- A beam that carries two gripper arms on a robot tool. The arms are shifted by hand along it for each new moulding. Datum: the beam's middle, X along it.
- It rests in two cradles, each 25.3 mm wide and 50 mm long, centred at X = -71 and +24 and fixed from below with M5.
- Each arm is held from above by an M5 nut 19 mm long, which must reach X = -190 or +190. A control box hangs on one vertical side by two M5 at X = +168 and +208, in nuts 12 mm long.
- Push-in end caps need a 4.2 mm central bore and fill the last 3 mm of any slot.
- 13 N at each arm in any direction. Overall length up to 500 mm.
- 200 a year.

Continuous adjustment on several faces calls for slotted profile. A 25 mm square bar with a 6 mm slot in every side fits the cradles, takes the M5 nuts and already has the 4.2 mm bore. It is bought in 6063-T6, clear anodised, so the only work is a saw cut at each end.

Length follows from the outermost nut, the control box's: 208 + 6 for half the nut + 3 for the cap is 217 mm from the middle, or 434 mm in all. An arm's nut needs only 190 + 9.5 + 3 = 202.5 mm. At 450 mm there are 8 mm to spare at the box's end and 22.5 mm at the other.

Bending is small. An arm's longest overhang is 190 - 24 = 166 mm. Taking only the four outer lips of the section, 9.5 x 1.8 mm at 11.6 mm from the axis, I is 9,200 mm⁴. The arm then sinks 13 x 166³ / (3 x 69,000 x 9,200) = 0.03 mm.

The part in CadQuery (millimetres):

```python
"""Long rail."""

import math
import cadquery as cq

RAIL, RAIL_R, SLOT = 25, 1, 6
LIP, CAVITY_W, CAVITY_H, SLOT_FLOOR_W, SLOT_DEPTH = 1.8, 13, 3.1, 5.8, 8.5
RAIL_BORE, RAIL_VOID, RAIL_VOID_AT = 4.2, 3, 9.6
LONG_RAIL = 450


def tangents(corners):
    """For each corner (x, y, radius) of a closed outline: where its arc begins and ends, and the radius, negative if it turns right."""
    result = []
    for before, corner, after in zip(corners[-1:] + corners[:-1], corners, corners[1:] + corners[:1]):
        here, radius = cq.Vector(*corner[:2]), corner[2]
        way_in = (here - cq.Vector(*before[:2])).normalized()
        way_out = (cq.Vector(*after[:2]) - here).normalized()
        turn = math.atan2(way_in.cross(way_out).z, way_in.dot(way_out))
        reach = radius * math.tan(abs(turn) / 2)
        start, end = here - way_in * reach, here + way_out * reach
        result.append(((start.x, start.y), (end.x, end.y), math.copysign(radius, turn)))
    return result


def rounded_outline(workplane, corners):
    arcs = tangents(corners)
    start, end, radius = arcs[0]
    outline = workplane.moveTo(*start).radiusArc(end, -radius)
    for start, end, radius in arcs[1:]:
        outline = outline.lineTo(*start).radiusArc(end, -radius)
    return outline.close()


def mirrored(half):
    """A symmetric line from its right half: that half, then its mirror image in reverse order."""
    return half + [(-c[0], *c[1:]) for c in reversed(half)]


def quartered(side):
    """An outline from one of its four sides."""
    result = []
    for _ in range(4):
        result, side = result + side, [(-c[1], c[0], *c[2:]) for c in side]
    return result


H = RAIL / 2
SLOT_FLANK = [(SLOT / 2, H, 0.5), (SLOT / 2, H - LIP, 0.4), (CAVITY_W / 2, H - LIP, 0.4), (CAVITY_W / 2, H - LIP - CAVITY_H, 0.5), (SLOT_FLOOR_W / 2, H - SLOT_DEPTH, 0.5)]
RAIL_OUTLINE = quartered([(H, H, RAIL_R)] + mirrored(SLOT_FLANK))

length = LONG_RAIL

result = (
    rounded_outline(cq.Workplane("YZ"), RAIL_OUTLINE)
    .moveTo(0, 0)
    .circle(RAIL_BORE / 2)
    .rarray(2 * RAIL_VOID_AT, 2 * RAIL_VOID_AT, 2, 2)
    .circle(RAIL_VOID / 2)
    .extrude(length / 2, both=True)
)
```
